Design the upright side member that carries the wing's pull into the fuselage. One stands 100 mm each side of the centre line; x is forward from the rotors' middle, z up from the ground.

- Five 4 mm frames cross it, rear faces at x = -186.5, 127.5, 279.5, 536 and 630. Each is slotted from its top down to z = 410.
- Wing posts, two M4 threads each: x = 145, z = 462.5 and 482.5; x = -150, z = 471.5 and 491.5. A front post pulls up with 400 N.
- Camera rail, M4: x = 571 and 599, z = 382.
- Electronics, M3: x = 372 and 428, z = 442; x = 202 and 258, z = 432.
- An exhaust duct, 45 × 61 mm, passes at x = -155, z = 429.
- The belly skin lies at about z = 313 at x = 200 and 340 at both ends, x = -200 and 644.
- The hatch sill's underside falls from z = 505 at x = 373 to 462 at x = 644.

120 a year.

This is a deep, lightly loaded web with many positions to hold, so I make it one laser-cut sheet of 3 mm birch plywood. The worst post puts 400 N on two M4 screws: 200 N over 4 × 3 mm is 17 MPa of bearing, which the sheet can take.

Five slots, 4.3 mm wide, come up from the lower edge to z = 410. They meet the frames' slots halfway, so the parts place one another before gluing. The lower edge follows the belly skin with a glue gap. The top is level at z = 505, then slopes in line with the hatch sill's underside. The sill runs farther outboard for most of the way, and rests on the sheet only over the front 15 mm.

Five windows with 15 mm corners take out weight between the frames and leave the screw positions in solid sheet. The duct has its own opening with 0.15 mm of glue room all round. Screw holes are 4.5 mm for M4 and 3.4 mm for M3. The outline suits either side.

The model, in CadQuery:

```python
"""Longeron, drawn lying flat: X is the brief's x, Y is its z, and the thickness runs along Z from 0 to 3."""

import math
import cadquery as cq

BOND = 0.15
PLY = 3
FRAME_PLY = 4
CLEAR = {3: 3.4, 4: 4.5, 5: 5.5, 6: 6.6}  # ISO 273 medium
FUSELAGE = ((-600, 45, 426, 466, 508, 2.1, 2.2), (-560, 53, 412, 465, 513, 2.2, 2.3), (-400, 94, 349, 465, 535, 2.6, 2.5),
            (-200, 140, 305, 472, 541, 3.4, 2.6), (0, 165, 297, 475, 552, 3.5, 2.6), (200, 173, 295, 472, 563, 3.5, 2.6),
            (400, 168, 290, 450, 559, 3.3, 2.6), (550, 152, 290, 426, 543, 2.9, 2.6), (680, 118, 307, 405, 503, 2.6, 2.6),
            (770, 68, 340, 389, 449, 2.4, 2.5), (810, 27, 364, 382, 409, 2.2, 2.3), (822, 7, 374, 380, 387, 2.0, 2.0))
SHELL_WALL, CHINE_CREASE, RIM_DRAFT = 1.5, 0.14, 0.04
HATCH_AT = (298, 0, 520)
HATCH_SLOPE = 9
EXHAUST_AT, EXHAUST, EXHAUST_CORNER = (-155, 429), (42, 58), 9  # the exhaust duct's centre (x, z), its bore and the bore's corner radius
FRAMES = {"Nose": (630, 350), "Bay": (536, 365), "Leg": (279.5, 326), "Main": (127.5, 326), "Wing": (-186.5, 351), "Tail": (-321.5, 400)}
FRAME_TOP = 505
HALVING_Z = 410
LONGERON_Y, LONGERON_X = 100, (-200, 644)
LONGERON_WINDOWS = ((-55, 425, 100, 120), (65, 425, 90, 120), (218, 364, 90, 50), (410, 365, 210, 56), (585, 428, 64, 44))  # x, z, length, height
POST = (16, 60)
POST_SCREWS = (10, 30)
POSTS = ((145, 512.5), (-150, 521.5))  # x and top
CONVERTER_AT = (230, 432)
RADIO_AT = (400, 442)
RADIO_SCREWS = 28
CAMERA_X = 585
RAIL = (80, 16, 12)
RAIL_Z = 376
RAIL_SCREWS = 14
PRINT_WALL = 1.5


def tan(degrees):
    return math.tan(math.radians(degrees))


def between(pairs, at):
    """The value at a place on a list of (place, value) pairs with rising places."""
    k = min(max(sum(p <= at for p, _ in pairs), 1), len(pairs) - 1)
    (a, u), (b, v) = pairs[k - 1], pairs[k]
    return u + (v - u) * (at - a) / (b - a)


def faired(rows, x):
    """The row at x and its slopes, on curves that pass through the rows without overshoot."""
    rates = [[(v - u) / (b[0] - a[0]) for u, v in zip(a, b)] for a, b in zip(rows, rows[1:])]
    slopes = [rates[0], *([2 * p * q / (p + q) if p * q > 0 else 0 for p, q in zip(a, b)] for a, b in zip(rates, rates[1:])), rates[-1]]
    k = min(max(sum(r[0] <= x for r in rows), 1), len(rows) - 1) - 1
    h = rows[k + 1][0] - rows[k][0]
    t = (x - rows[k][0]) / h
    ends = list(zip(rows[k], rows[k + 1], slopes[k], slopes[k + 1]))
    row = [(1 + 2 * t) * (1 - t) ** 2 * a + t * (1 - t) ** 2 * h * p + t * t * (3 - 2 * t) * b + t * t * (t - 1) * h * q for a, b, p, q in ends]
    rate = [6 * t * (1 - t) * (b - a) / h + (1 - t) * (1 - 3 * t) * p + t * (3 * t - 2) * q for a, b, p, q in ends]
    return row, rate


def row_at(rows, x, inset=0.0):
    """A streamlined body's section at x; inset moves it inward."""
    row, rate = faired(rows, x)
    for i, way in ((1, -1), (2, 1), (4, -1)):
        row[i] += way * inset * math.hypot(1, rate[i])
    return row


def quarter(row, upper, t, crease):
    """(y, z) on a section, from the chine (t = 0) to the top or the keel (t = 1)."""
    _, half, keel, chine, top, below, above = row
    high, n = (top - chine, above) if upper else (keel - chine, below)
    c, s = abs(math.cos(t * math.pi / 2)), abs(math.sin(t * math.pi / 2))
    c, s = (v * (c ** n + s ** n) ** (-1 / n) for v in (c, s))
    return c * (half - crease * abs(high) * s), chine + s * (high - math.copysign(RIM_DRAFT * half * c, high))


def belly(x, y, inset=0.0, upper=False):
    """The height of the fuselage's underside (or top) at x, y."""
    row = row_at(FUSELAGE, x, inset)
    return between([quarter(row, upper, 1 - k / 80, CHINE_CREASE) for k in range(81)], abs(y))


def rounded_block(at, length, height, corner):
    return cq.Workplane("XY", origin=(*at, 0)).rect(length, height).extrude(PLY).edges("|Z").fillet(corner)


def exhaust_block(grow=0.0):
    return rounded_block(EXHAUST_AT, EXHAUST[0] + 2 * grow, EXHAUST[1] + 2 * grow, EXHAUST_CORNER + grow)


def sill_underside(x, at=HATCH_AT, slope=HATCH_SLOPE):
    return at[2] - (x - at[0]) * tan(slope) - PLY / math.cos(math.radians(slope))


POST_SCREW_SPOTS = [(x, top - POST[1] + z) for x, top in POSTS for z in POST_SCREWS]
RAIL_SCREW_SPOTS = [(CAMERA_X + s * RAIL_SCREWS, RAIL_Z + RAIL[2] / 2) for s in (1, -1)]
RADIO_SCREW_SPOTS = [(RADIO_AT[0] + s * RADIO_SCREWS, RADIO_AT[1]) for s in (1, -1)]
CONVERTER_SCREW_SPOTS = [(CONVERTER_AT[0] + s * RADIO_SCREWS, CONVERTER_AT[1]) for s in (1, -1)]

x0, x1 = LONGERON_X
keel = [(x, belly(x, LONGERON_Y + PLY / 2, SHELL_WALL + BOND)) for x in (x0 + (x1 - x0) * k / 24 for k in range(25))]
knee = HATCH_AT[0] + (sill_underside(HATCH_AT[0]) - FRAME_TOP) / tan(HATCH_SLOPE)
longeron = (
    cq.Workplane("XY")
    .spline(keel)
    .lineTo(x1, sill_underside(x1))
    .lineTo(knee, FRAME_TOP)
    .lineTo(x0, FRAME_TOP)
    .close()
    .extrude(PLY)
)
longeron = longeron.cut(
    cq.Workplane("XY")
    .pushPoints([(x + FRAME_PLY / 2, HALVING_Z - 100) for x, _ in FRAMES.values() if x > x0])
    .rect(FRAME_PLY + 2 * BOND, 200)
    .extrude(PLY)
)
for x, z, length, height in LONGERON_WINDOWS:
    longeron = longeron.cut(rounded_block((x, z), length, height, 15))
longeron = longeron.cut(exhaust_block(PRINT_WALL + BOND))
for spots, d in ((POST_SCREW_SPOTS + RAIL_SCREW_SPOTS, 4), (RADIO_SCREW_SPOTS + CONVERTER_SCREW_SPOTS, 3)):
    longeron = longeron.cut(cq.Workplane("XY").pushPoints(spots).circle(CLEAR[d] / 2).extrude(PLY))

result = longeron
```
